The coloured top cover of a robotic mower's front body lies in a recess of the grey shell, 2.8 mm deep, and continues the shell's outer surface, which is supplied; x runs forward from the front axle, y left, z up from the lawn. The recess spans x -164 to about 215 and y ±250 and ends at z 197 over the lamps, with ten seats at (140, ±102, 203), (112, ±212, 234), (-20, ±204, 268), (-122, ±132, 270) and (100, ±36, 226). A fixed console, 206 mm wide with its nose at x 54, comes up through the middle while cover and shell shift a few millimetres in a collision, and two 22 x 12 x 12 mm ultrasonic sensors look forward from x 12, y ±146, z 259; 8,000 a year, in sun and rain.

ASA keeps its colour in the sun. A 2.4 mm wall in a 2.8 mm recess leaves 0.4 mm below, so the cover rests on its ten bosses and doesn't rock on the shell. The gap round its edge is 0.5 mm.

Screws come from below into blind holes in the bosses, so nothing shows on top and no water runs in. Eight holes are 11.6 mm deep, since more solid plastic over them would sink and mark the top. The two at (-20, ±204) are only 9 mm deep: the outer surface there falls from z 281 over the hole's middle to about 280 over its inner edge, and an 11.6 mm hole, which ends at z 279.6, would leave a skin of some 0.5 mm instead of 2.4 mm. At 9 mm about 3 mm is left over the inner edge. All ten screws are 4.2 x 9.5 mm and reach 7 mm in through the shell's 2.5 mm floors; a 13 mm screw would reach 10.5 mm and run into the end of a 9 mm hole. The opening for the console is cut wider than the console, because the cover moves with the shell and the console doesn't.

The sensors would look into the air if they followed the surface. Each gets a scoop with a nearly upright front wall and a 22 x 12 mm window in it. Both windows face forward, so a single slide forms them; everything else opens upward, with 1 degree of draft at the edge and 8 degrees on the scoops.

CAD program (FreeCAD, mm):

```python
"""Front cover."""

import math
import FreeCAD as App
import Part
from FreeCAD import Vector

COVER_WALL = 2.4
PILOT_M = 3.3


def tan(degrees):
    return math.tan(math.radians(degrees))


def both(points):
    """The points and their mirror images in the middle plane; of half an outline, the whole."""
    return [*points, *((p[0], -p[1], *p[2:]) for p in reversed(points))]


def sunk(net, depth, closed):
    """The control net of a surface, moved inward by depth. Its end rings stay flat: they move in if closed, or else out."""
    rows, n, moved = len(net), len(net[0]), []
    facing = [[(net[i + 1][(j + 1) % n] - net[i][j]).cross(net[i][(j + 1) % n] - net[i + 1][j]).normalize() for j in range(n)] for i in range(rows - 1)]
    middle = sum(net[1], Vector()) / n
    inward = 1 if sum(f.dot(middle - p) for f, p in zip(facing[0], net[1])) > 0 else -1
    for i, ring in enumerate(net):
        moved.append([])
        for j, p in enumerate(ring):
            near = [facing[k][m] * inward for k in (i - 1, i) if 0 <= k < rows - 1 for m in (j - 1, j)]
            way = sum(near, Vector()).normalize()
            moved[i].append(p + way * (depth / math.sqrt(sum(way.dot(f) for f in near) / len(near))))
    for i, shut in ((0, closed[0]), (-1, closed[1])):
        axis = sum((a.cross(b) for a, b in zip(net[i], net[i][1:] + net[i][:1])), Vector()).normalize()
        axis = axis * math.copysign(1, axis.dot(sum(net[-1 - i], Vector()) - sum(net[i], Vector())))
        level = axis.dot(net[i][0]) + (depth if shut else -depth)
        moved[i] = [p + axis * (level - axis.dot(p)) for p in moved[i]]
    return moved


def bezier_edge(poles):
    curve = Part.BezierCurve()
    curve.setPoles(poles)
    return curve.toShape()


def bezier_face(poles):
    """A face on a net of 3 x 3 control points."""
    surface = Part.BezierSurface()
    surface.increase(2, 2)
    for i, row in enumerate(poles, 1):
        for j, p in enumerate(row, 1):
            surface.setPole(i, j, p)
    return surface.toShape()


def skin(form, depth=0):
    """A smooth, symmetric body, or the room inside it at a depth. form: (ribs, softness of each rib, softness of each ring, closed ends).
    A rib is a line of control points on the left half; equal places on all ribs make a ring. A small softness gives a crease."""
    ribs, round_soft, along_soft, closed = form
    net = [[Vector(*p) for p in both(ring)] for ring in zip(*ribs)]
    net = sunk(net, depth, closed) if depth else net
    round_soft, along_soft = (*round_soft, *round_soft[::-1]), (0, *along_soft, 0)

    def span(points, soft, k):
        mix = lambda m: (points[k] * soft[m] + points[m] * soft[k]) / (soft[k] + soft[m])
        return [mix(k - 1), points[k], mix((k + 1) % len(points))]

    arcs = [[span(ring, round_soft, j) for j in range(len(round_soft))] for ring in net]
    faces = [bezier_face([span([ring[j][m] for ring in arcs], along_soft, i) for m in range(3)])
             for i in range(1, len(net) - 1) for j in range(len(round_soft))]
    ends = [Part.Face(Part.Wire([bezier_edge(arc) for arc in ring])) for ring in (arcs[0], arcs[-1])]
    sewn = Part.makeCompound(faces + ends)
    sewn.sewShape()
    return Part.Solid(Part.Shell(sewn.Faces))


def outline(points, grow=0):
    """Corners (u, v) or (u, v, radius) of a rounded polygon, moved outward by grow."""
    corners = [Vector(p[0], p[1], 0) for p in points]
    turn = math.copysign(1, sum(a.cross(b).z for a, b in zip(corners, corners[1:] + corners[:1])))
    grown = []
    for k, p in enumerate(points):
        a, b = (corners[k] - corners[k - 1]).normalize(), (corners[(k + 1) % len(points)] - corners[k]).normalize()
        c = corners[k] + Vector(a.y + b.y, -a.x - b.x, 0) * (turn * grow / (1 + a.dot(b)))
        r = p[2] if len(p) > 2 else 0
        grown.append((c.x, c.y, r and max(r + grow * math.copysign(1, a.cross(b).z * turn), 0.3)))
    return grown


def wire(points, grow=0):
    """A rounded polygon. A radius too large for its corner runs to the middle of the shorter side."""
    points, ends, edges = outline(points, grow), [], []
    for k, (u, v, r) in enumerate(points):
        c = Vector(u, v, 0)
        a, b = (Vector(points[m % len(points)][0], points[m % len(points)][1], 0) - c for m in (k - 1, k + 1))
        half = a.getAngle(b) / 2
        r = min(r, 0.48 * min(a.Length, b.Length) * math.tan(half))
        a.normalize()
        b.normalize()
        ends.append((c + a * (r / math.tan(half)), c + (a + b).normalize() * (r / math.sin(half) - r), c + b * (r / math.tan(half))) if r else (c, None, c))
    for (a, m, b), after in zip(ends, ends[1:] + ends[:1]):
        if m is not None:
            edges.append(Part.Arc(a, m, b).toShape())
        edges.append(Part.LineSegment(b, after[0]).toShape())
    return Part.Wire(edges)


def prism(points, start, end, plane=App.Placement(), grow=0, draft=0):
    """A rounded polygon on a plane, extruded from start to end along its normal; with draft it narrows toward end."""
    first = wire(points, grow).translated(Vector(0, 0, start))
    if draft:
        last = wire(points, grow - abs(end - start) * tan(draft)).translated(Vector(0, 0, end))
        solid = Part.makeLoft([first, last], True, True)
    else:
        solid = Part.Face(first).extrude(Vector(0, 0, end - start))
    return solid.transformed(plane.toMatrix())


def rect(u0, u1, v0, v1, r=0):
    return [(u0, v0, r), (u1, v0, r), (u1, v1, r), (u0, v1, r)]


def pin(x, y, start, end, d, draft):
    """A round boss or core pin, d across at start, that narrows toward end."""
    length = abs(end - start)
    return Part.makeCone(d / 2, d / 2 - length * tan(draft), length, Vector(x, y, start), Vector(0, 0, 1 if end > start else -1))


def mirrored(shape):
    return shape.mirror(Vector(0, 0, 0), Vector(0, 1, 0))


def pair(shape):
    return [shape, mirrored(shape)]


def boss(x, y, start, end, d, draft):
    """A pin, given by its size at the free end."""
    return pin(x, y, start, end, d + 2 * abs(end - start) * tan(draft), draft)


def sloped(z, x=0, per_x=0):
    """A plane at height z over x that rises forward by per_x."""
    return App.Placement(Vector(x, 0, z), App.Rotation(Vector(0, 1, 0), -math.degrees(math.atan(per_x))))


FRONT = App.Placement(Vector(0, 0, 0), App.Rotation(Vector(1, 1, 1), 120))  # sketches in y, z; offsets run forward
FRONT_FORM = ((
    ((-213, 50, 44), (-212, 50, 80), (-209, 50, 170), (-205, 50, 257), (-190, 50, 283), (-182, 48, 287), (-176, 46, 287), (-170, 44, 287), (-164, 42, 287), (-158, 40, 287), (-150, 34, 286), (-130, 20, 250)),
    ((-211, 114, 44), (-210, 114, 80), (-207, 114, 170), (-203, 115, 257), (-190, 119, 283), (-180, 117, 287), (-173, 112, 287), (-167, 106, 287), (-161, 100, 287), (-155, 92, 287), (-147, 70, 286), (-126, 32, 250)),
    ((-177, 192, 44), (-176, 191, 80), (-173, 189, 170), (-168, 186, 248), (-158, 182, 281), (-149, 176, 286), (-145, 160, 287), (-143, 146, 287), (-141, 132, 287), (-139, 116, 287), (-134, 84, 286), (-116, 40, 250)),
    ((-139, 260, 44), (-138, 259, 80), (-135, 256, 170), (-131, 253, 234), (-124, 247, 276), (-116, 234, 284), (-106, 204, 288), (-98, 172, 287), (-98, 140, 286), (-98, 118, 286), (-98, 88, 284), (-95, 42, 250)),
    ((-78, 273, 44), (-78, 272, 80), (-77, 269, 170), (-76, 266, 236), (-75, 262, 276), (-72, 244, 284), (-68, 206, 290), (-64, 180, 270), (-62, 138, 270), (-62, 118, 284), (-62, 88, 282), (-65, 42, 250)),
    ((-5, 277, 44), (-5, 276, 80), (-5, 274, 170), (-5, 271, 230), (-5, 264, 270), (-5, 244, 281), (-5, 208, 288), (-5, 174, 248), (-5, 134, 246), (-10, 114, 280), (-18, 84, 277), (-35, 40, 250)),
    ((50, 274, 44), (50, 276, 80), (50, 276, 165), (55, 273, 215), (60, 264, 258), (58, 242, 273), (56, 208, 278), (52, 172, 231), (45, 128, 230), (27, 102, 274), (8, 74, 273), (-18, 34, 250)),
    ((92, 268, 44), (92, 273, 80), (92, 276, 160), (97, 274, 195), (108, 264, 236), (110, 240, 255), (106, 208, 259), (92, 170, 221), (80, 116, 222), (48, 84, 270), (23, 59, 271), (-10, 27, 250)),
    ((124, 260, 44), (126, 267, 80), (127, 275, 152), (128, 274, 173), (136, 264, 196), (144, 238, 224), (138, 207, 230), (120, 166, 215), (102, 100, 220), (58, 66, 268), (30, 45, 270), (-6, 20, 250)),
    ((150, 240, 44), (156, 250, 80), (160, 262, 146), (159, 262, 166), (152, 255, 177), (164, 226, 205), (156, 199, 211), (138, 156, 213), (114, 80, 220), (64, 50, 267), (34, 34, 269), (-4, 15, 250)),
    ((184, 184, 44), (197, 190, 76), (201, 196, 130), (199, 196, 152), (186, 192, 167), (184, 178, 204), (172, 164, 210), (152, 128, 215), (121, 56, 222), (67, 34, 267), (36, 23, 269), (-3, 10, 250)),
    ((218, 96, 44), (238, 100, 72), (240, 100, 112), (237, 100, 133), (220, 100, 151), (208, 94, 202), (192, 86, 210), (165, 70, 218), (126, 32, 223), (69, 19, 267), (37, 13, 269), (-2, 6, 250)),
    ((226, 38, 44), (251, 40, 72), (252, 40, 104), (247, 40, 124), (229, 40, 144), (215, 38, 202), (196, 34, 211), (169, 28, 219), (128, 12, 224), (70, 7, 267), (38, 5, 269), (-1, 2, 250)),
), (2, 1, 3, 2, 3, 3, 3, 3, 2, 2, 3, 3, 3), (3, 3, 1, 1, 2, 2, 2, 2, 1, 3), (False, True))
FRONT_COVER = both([(160, 55, 6), (232, 86), (206, 196), (159, 232, 14), (130, 239, 40), (16, 236, 10), (-9, 251, 10), (-62, 249, 3), (-74, 238, 3), (-108, 229, 40), (-152, 166, 12), (-164, 100)])
CONSOLE_GAP = both([(62, 24, 60), (48, 72, 70), (0, 102, 150), (-90, 108, 900), (-280, 117)])
BROW_Z = 197
SONAR_X, SONAR_Y, SONAR_Z = 6, 146, 259
SONAR_HOOD = [(-70, 126, 2), (SONAR_X + 10, 126, 3), (SONAR_X + 10, 164, 3), (-70, 172, 2)]
FRONT_COVER_SCREWS = both([(140, 102, 203), (112, 212, 234), (-122, 132, 270), (100, 36, 226)])  # x, y, height of the boss's end
CREST_SCREWS, CREST_PILOT = both([(-20, 204, 268)]), 9  # the surface is low over these two, so their holes are shallower; all screws are 4.2 x 9.5


def cover_bosses(places):
    return [boss(x, y, 300, z, 7.6, 0.6) for x, y, z in places]


def cover_pilots(places, depth=11.6, pilot=PILOT_M):
    return [pin(x, y, z - 1, z + depth, pilot + 0.1, 0.5) for x, y, z in places]


def sonar_hoods(depth):
    """The two scoops that hold the ultrasonic sensors."""
    return pair(prism(SONAR_HOOD, 232, 290, grow=-depth, draft=8).cut(prism(rect(-120, 60, 0, 200), -depth, 60, sloped(270, SONAR_X, -0.1))))


def sonar_window():
    return prism(rect(SONAR_Y - 11, SONAR_Y + 11, SONAR_Z - 6, SONAR_Z + 6, 3), SONAR_X + 14, SONAR_X, FRONT, 0.12, 0.5)


def front_cover_blank():
    room = skin(FRONT_FORM, COVER_WALL).fuse(sonar_hoods(COVER_WALL))
    gap_wall = prism(CONSOLE_GAP, 300, 240, grow=3.4, draft=1.6).common(prism(rect(-155, 300, -200, 200), 0, 60, sloped(265, 0, -0.08), draft=-20))
    room = room.cut([gap_wall, *cover_bosses(FRONT_COVER_SCREWS + CREST_SCREWS)])

    cover = skin(FRONT_FORM).fuse(sonar_hoods(0))
    cover = cover.common(prism(FRONT_COVER, 300, BROW_Z, draft=1))
    cover = cover.cut(room)
    return cover.cut([prism(CONSOLE_GAP, 300, 180, draft=0.6), *cover_pilots(FRONT_COVER_SCREWS), *cover_pilots(CREST_SCREWS, CREST_PILOT)])


cover = front_cover_blank()
for side in ("left", "right"):
    cover = mirrored(cover.cut(sonar_window()))

result = cover
Part.show(result)
```
